In a hand-cranked press this post holds one end of two rollers together against 4 kN; make 150 a year. In mm, heights being from its lower end: M8 bolts, front and back, join foot spigots inside it at 22; an 80 × 40 cross member meets the inner side at 285; the lower roller's axis is at 788, its Ø31 neck passing inward and a Ø40 hub outward; table brackets, front and back, take M8 screws at 810, 9.5 outward of centre, and Ø5 dowels at 840, 12.5 inward; and a 20 × 70 × 25 nut block lies inside the outer face, flush with the top at 942, on M8 bolts 17 down, 27 either side, and takes an M6 set screw from the front, 7 down and 7.5 outward of centre. Below, a 32 × 56 bearing block has a Ø16 boss 34 under the axis, M6 screws beside it and Ø5 dowels 16 lower, all 20 either side; above, a 59.6 wide block slides, its underside 71 to 121 over the axis.

The post must house blocks and still let a complete roller be fitted, so I use mild steel tube, 80 × 40 × 2.5 mm, sawn, milled, welded to the cross member and powder coated. The slot's edges and the dowel holes are masked and then greased: a coat of 0.08 mm would take nearly all of the boss's 0.1 mm a side and close the 5.1 mm holes to 4.94 mm, too small for their dowels.

One stepped slot, open at the top of the inner wall, does the locating. It is 60 mm wide for the upper block, leaving 0.2 mm a side, down to 56 mm above the lower axis. It narrows to 34 mm for the roller's neck and to 16.2 mm for the boss, which rests on its round end. The milled edges guide the blocks, so the tube's raw bore needn't.

Level with the lower axis, between the slot and the hub's hole, about 370 mm² of steel remains, so 4 kN pulls it at only 11 MPa on average. Bending of the outer wall at the nut block matters more, and the bolt holes lie near the corners for that reason.

The hub gets a 44 mm hole. Thin walls have clearance holes only, with threads in the blocks and nuts behind them. A 6 mm hole vents the cross member for welding and coating.

CAD program (FreeCAD, mm):

```python
"""Crank upright. Heights (z) are from the floor: the post's lower end is at 130. +x is the outer side, +y the front."""

import FreeCAD as App
import Part
from FreeCAD import Vector

POST = (40, 80, 2.5, 4)
FOOT = (40, 60, 2.5, 4)
SPAN = 764
RAIL_Z = 415
CASTOR_H = 70
LUG_BOLT = 22
POST_IN = SPAN / 2
POST_X, POST_OUT, POST_Y = POST_IN + POST[0] / 2, POST_IN + POST[0], POST[1] / 2
BORE_OUT = POST_OUT - POST[2]
FOOT_Z = CASTOR_H + FOOT[1]
ROLLER_D = 60
LOW_Z = 918
HUB_HOLE = 44
VENT_D = 6
TABLE_T = 20
GAP = 28
GAP_MIN = 20
TABLE_Z = LOW_Z + ROLLER_D / 2
TOP_Z = TABLE_Z + TABLE_T
UP_Z = TOP_Z + GAP + ROLLER_D / 2
DROP = GAP - GAP_MIN
UP_BLOCK = (39, 59.6, 56)  # thickness, width, height over the axis
REST_D = 16
REST_Z = -34
REST_Y = 20
BLOCK_PIN_Z = -50  # two dowels under the screws set each lower block to its upright; they are punched on through the wall to free it
WAY, WAY_R, NECK_SLOT, REST_SLOT = (60, 56), 10, 34, 16.2  # the slot: width and floor for the upper block, widths for neck and boss
SLOT_END = REST_Z + (REST_SLOT - REST_D) / 2
COVER_PLAY = 2
DOWEL_HOLE = 5.1
NUT_BLOCK = (20, 70, 25)  # it bears and is bolted close to the upright's corners, where the wall is stiff
NUT_BOLT_Y, NUT_BOLT_DROP = 27, 17
DRAG_DROP = 7
COVER_Z = UP_Z + UP_BLOCK[2]
POST_TOP = COVER_Z - DROP - COVER_PLAY  # flush with the nut block
SCREW_X = BORE_OUT - NUT_BLOCK[0] / 2
EAR_X = 411.5
EAR_Z = LOW_Z + 22
PIN_X, PIN_UP = 389.5, 30  # the bracket's dowel
METRIC = {5: (0.8, 5.5, 8, 4.7, 10), 6: (1, 6.6, 10, 5.2, 12), 8: (1.25, 9, 13, 6.8, 16), 10: (1.5, 11, 16, 8.4, 20), 12: (1.75, 13.5, 18, 10.8, 24)}
X = Vector(1, 0, 0)
Y = Vector(0, 1, 0)
Z = Vector(0, 0, 1)


def rounded_box(size, corner, axis, radius):
    """A box with its four edges along the axis rounded."""
    box = Part.makeBox(*size, corner)
    edges = [e for e in box.Edges if e.tangentAt(e.FirstParameter).cross(axis).Length < 1e-6]
    return box.makeFillet(radius, edges)


def tube(width, depth, wall, radius, length, z):
    outer = rounded_box((width, depth, length), Vector(-width / 2, -depth / 2, z), Z, radius)
    bore = rounded_box(
        (width - 2 * wall, depth - 2 * wall, length),
        Vector(wall - width / 2, wall - depth / 2, z),
        Z,
        radius - wall,
    )
    return outer.cut(bore)


def slot(width, z):
    """A slot's tool through the inner wall, open at the top, its round end centred at z."""
    r = width / 2
    end = Part.Arc(Vector(0, -r, z), Vector(0, 0, z - r), Vector(0, r, z)).toShape()
    sides = Part.makePolygon([
        Vector(0, r, z),
        Vector(0, r, POST_TOP),
        Vector(0, -r, POST_TOP),
        Vector(0, -r, z),
    ])
    return Part.Face(Part.Wire([end] + sides.Edges)).extrude(Vector(-POST[0], 0, 0))


def drill(point, way, d, depth):
    """A hole's tool, from the point inwards, against the way that the hole faces."""
    return Part.makeCylinder(d / 2, depth, Vector(*point), way * -1)


def upright_holes():
    """Each hole in an upright's wall: place, the way that it faces, diameter. +x is the outer side."""
    side, face = POST[0] / 2, POST_Y
    return ([((0, s * face, FOOT_Z + LUG_BOLT), Y * s, METRIC[8][1]) for s in (-1, 1)]
            + [((EAR_X - POST_X, s * face, EAR_Z), Y * s, METRIC[8][1]) for s in (-1, 1)]
            + [((PIN_X - POST_X, s * face, EAR_Z + PIN_UP), Y * s, DOWEL_HOLE) for s in (-1, 1)]
            + [((SCREW_X - POST_X, face, POST_TOP - DRAG_DROP), Y, METRIC[6][1])]
            + [((side, s * NUT_BOLT_Y, POST_TOP - NUT_BOLT_DROP), X, METRIC[8][1]) for s in (-1, 1)]
            + [((-side, s * REST_Y, LOW_Z + REST_Z), X * -1, METRIC[6][1]) for s in (-1, 1)]
            + [((-side, s * REST_Y, LOW_Z + BLOCK_PIN_Z), X * -1, DOWEL_HOLE) for s in (-1, 1)]
            + [((-side, 0, RAIL_Z), X * -1, VENT_D)])


upright = tube(*POST, POST_TOP - FOOT_Z, FOOT_Z)

# both rollers drop in through this slot
for width, end in ((NECK_SLOT, 0), (REST_SLOT, SLOT_END)):
    upright = upright.cut(slot(width, LOW_Z + end))
way_floor = LOW_Z + WAY[1]
upright = upright.cut(rounded_box(
    (POST[0], WAY[0], 2 * (POST_TOP - way_floor)),
    Vector(-POST[0], -WAY[0] / 2, way_floor),
    X,
    WAY_R,
))

for point, way, d in upright_holes():
    upright = upright.cut(drill(point, way, d, 2 * POST[2]))
upright = upright.cut(drill((POST[0] / 2, 0, LOW_Z), X, HUB_HOLE, 2 * POST[2]))

result = upright
Part.show(result)
```
